Shaft of a 3 kW hoist motor with a brake and fan at one end and a gear pinion at the other. Datum: the rotor-side face of the pinion-end bearing, positive toward the pinion.

- Ball bearings 30 x 62 x 16 at 0 to 16 and -254 to -238 mm
- Rotor stack: bore 38, at -210 to -100 mm
- Pinion: bore 17, key 5 x 5 x 20, at 60 to 86 mm, 32.2 mm pitch diameter, 21.1° helix
- Brake hub: bore 25, key 8 x 7 x 18, at -292 to -268 mm
- Fan: bore 20, key 6 x 6 x 18, at -378 to -352 mm
- Lip seals: 30 mm at 22 to 29 and -266 to -259; 25 mm at -321 to -314 mm
- Pinion, hub, fan and front bearing held by circlips
- 20.5 N m at the pinion, 58 N m at the brake, 1,400 rpm
- 2,000 a year

Everything slides on from the two ends, so diameters fall from a 44 mm shoulder beside the rotor stack: to 30, 25 and 20 mm at the fan end, and to 30 and 17 mm at the pinion end. C45 is turned from bar, hardened under the seal lips, and ground at the tracks and at all seats but the fan's.

There are two weak spots. One is behind the overhung pinion. The shaft is 16.4 mm there, and the pinion bends it with 1,370 N at 11.5 mm plus 8 N m from its thrust, about 55 MPa; torque adds 24 MPa of shear. A cove of 1.5 mm radius replaces the sharp undercut used at other shoulders, to keep the notch mild. The other is the front bearing's circlip groove, 28.6 mm across and 57 mm from the pinion's middle, where 86 N m gives about 37 MPa. Its sharp corners roughly triple that, to 110 MPa, while the cove's notch factor of about 1.7 makes 94 MPa of its 55. C45 endures some 250 MPa in reversed bending, so both hold at the rated torque.

Seal tracks are 0.1 mm under their nominal size, so bearings and hub pass over them without scoring. Cones of 25° lead the lips on. The stack seat has 0.08 mm interference, as it carries the motor's torque without a key.

The part in FreeCAD (millimetres):

```python
"""Rotor shaft. Stations run along z toward the pinion; the bearing face that is the brief's datum lies at z = -30."""

import math
import FreeCAD as App
import Part
from FreeCAD import Vector

PRESS = 0.04
K6 = 0.01
BREAK, RELIEF_WIDTH, RELIEF_DEPTH = 0.5, 2, 0.3  # chamfer of turned edges; undercut at ground shoulders
COVE, LOW_STEP = 1.5, 2.5  # radius of the undercut behind the motor's pinion; a step in diameter that needs no undercut
PINION_1_START, PINION_1_END = 32 - 2, 54 + 2  # the pinion is wider than its wheel
BALL_BORE = 30
BALL_WIDTH = 16
PINION_SEAT, HUB_SEAT, FAN_SEAT = 17, 25, 20
# DIN 6885 A: shaft, width, height, length, depth in shaft, station
PINION_KEY, HUB_KEY, FAN_KEY = (PINION_SEAT, 5, 5, 20, 3, 44), (HUB_SEAT, 8, 7, 18, 4, -310), (FAN_SEAT, 6, 6, 18, 3.5, -395)
# DIN 471: diameter and width of the groove
CLIP_17, CLIP_20 = (16.2, 1.1), (19, 1.3)
CLIP_25, CLIP_30 = (23.9, 1.3), (28.6, 1.6)
MOTOR_SEAL, BRAKE_SEAL = (30, 47, 7), (25, 40, 7)  # DIN 3760
MOTOR_TRACK, BRAKE_TRACK = MOTOR_SEAL[0] - 0.1, BRAKE_SEAL[0] - 0.1  # h11, so that bearings and hub pass without scoring them
NOSES, NOSE_ANGLE = {MOTOR_TRACK: 27.3, BRAKE_TRACK: 22.5}, 25  # the cones that lead the lips onto the tracks
STATOR_END = -130
STACK = 110
STATOR_START = STATOR_END - STACK
ROTOR_BORE = 38
FRONT_BEARING = -30
REAR_BEARING = -284
FRONT_HUB = -37
BRAKE_FACE = -296
PLATE = 2
DISC_FACE = BRAKE_FACE - PLATE
HUB_START, HUB_END = DISC_FACE - 24, DISC_FACE
FAN_BACK = -382
FAN_HUB_LENGTH = 26
FAN_FIT = 0.08
COVE_ROOT = PINION_SEAT - 2 * RELIEF_DEPTH
# start, then (diameter, end, ground) of each step
ROTOR_SHAFT = FAN_BACK - 30, [
    (FAN_SEAT + FAN_FIT, FAN_BACK, False), (BRAKE_TRACK, HUB_START - 4, True), (HUB_SEAT + K6, HUB_END, True), (MOTOR_TRACK, REAR_BEARING - 1, True),
    (BALL_BORE + K6, REAR_BEARING + BALL_WIDTH, True), (36, STATOR_START - 2, False), (ROTOR_BORE + 2 * PRESS, STATOR_END, True), (44, FRONT_HUB - 3, False),
    (36, FRONT_BEARING, False), (BALL_BORE + K6, FRONT_BEARING + BALL_WIDTH + 4, True), (MOTOR_TRACK, PINION_1_START, True),
    (COVE_ROOT + 2 * COVE, PINION_1_START + COVE, False), (PINION_SEAT + 2 * K6, PINION_1_END + 4, True)]
ROTOR_CLIPS = [(CLIP_20, FAN_BACK - FAN_HUB_LENGTH, -1), (CLIP_25, HUB_START, -1), (CLIP_30, FRONT_BEARING + BALL_WIDTH, 1), (CLIP_17, PINION_1_END, 1)]
ROTOR_KEYS = [FAN_KEY, HUB_KEY, PINION_KEY]


def turned(*points):
    """The solid of revolution of an outline of (radius, z)."""
    outline = [Vector(r, 0, z) for r, z in points]
    face = Part.Face(Part.makePolygon(outline + outline[:1]))
    return face.revolve(Vector(0, 0, 0), Vector(0, 0, 1), 360)


def ring(bore, outer, start, end):
    return turned((bore / 2, start), (outer / 2, start), (outer / 2, end), (bore / 2, end))


def slot(centre, length, width, along, across):
    """A face with round ends, of the given overall length."""
    reach, side, tip = along * ((length - width) / 2), across * (width / 2), along * (length / 2)
    a, b = centre - reach - side, centre + reach - side
    c, d = centre + reach + side, centre - reach + side
    edges = [Part.LineSegment(a, b), Part.Arc(b, centre + tip, c), Part.LineSegment(c, d), Part.Arc(d, centre - tip, a)]
    return Part.Face(Part.Wire([edge.toShape() for edge in edges]))


def shaft_outline(start, steps):
    """(radius, station) along a stepped shaft, its outer corners broken."""
    radii, points = [0] + [d / 2 for d, _, _ in steps] + [0], []
    for before, after, (d, end, _) in zip(radii, radii[2:], steps):
        foot, radius = NOSES.get(d, d - 2 * BREAK) / 2, d / 2
        long = (radius - foot) / math.tan(math.radians(NOSE_ANGLE if d in NOSES else 45))
        points += [(foot, start), (radius, start + long)] if before < foot else [(radius, start)]
        points += [(radius, end - long), (foot, end)] if after < foot else [(radius, end)]
        start = end
    return points


def shaft_grooves(steps, clips):
    """(diameter, from, to) of the undercuts at ground shoulders and of the circlip grooves."""
    grooves = [(groove, *sorted((face, face + way * width))) for (groove, width), face, way in clips]
    for (before, at, ground_before), (after, _, ground_after) in zip(steps, steps[1:]):
        if ground_before and before + LOW_STEP < after:
            grooves.append((round(before) - 2 * RELIEF_DEPTH, at - RELIEF_WIDTH, at))
        if ground_after and after + LOW_STEP < before:
            grooves.append((round(after) - 2 * RELIEF_DEPTH, at, at + RELIEF_WIDTH))
    return grooves


def make_shaft(shaft, keys, clips):
    start, steps = shaft
    outline = shaft_outline(start, steps)
    part = turned((0, outline[0][1]), *outline, (0, outline[-1][1]))
    for diameter, low, high in shaft_grooves(steps, clips):
        part = part.cut(ring(diameter, diameter + 6, low, high))
    for seat, width, height, length, depth, at in keys:
        floor = slot(Vector(seat / 2 - depth, 0, at), length, width, Vector(0, 0, 1), Vector(0, 1, 0))
        part = part.cut(floor.extrude(Vector(height, 0, 0)))
    return part


shaft = make_shaft(ROTOR_SHAFT, ROTOR_KEYS, ROTOR_CLIPS)
cove = slot(Vector(COVE_ROOT / 2 + 3 * COVE, 0, PINION_1_START + COVE), 6 * COVE, 2 * COVE, Vector(1, 0, 0), Vector(0, 0, 1))
shaft = shaft.cut(cove.revolve(Vector(0, 0, 0), Vector(0, 0, 1), 360))

result = shaft.removeSplitter()
Part.show(result)
```
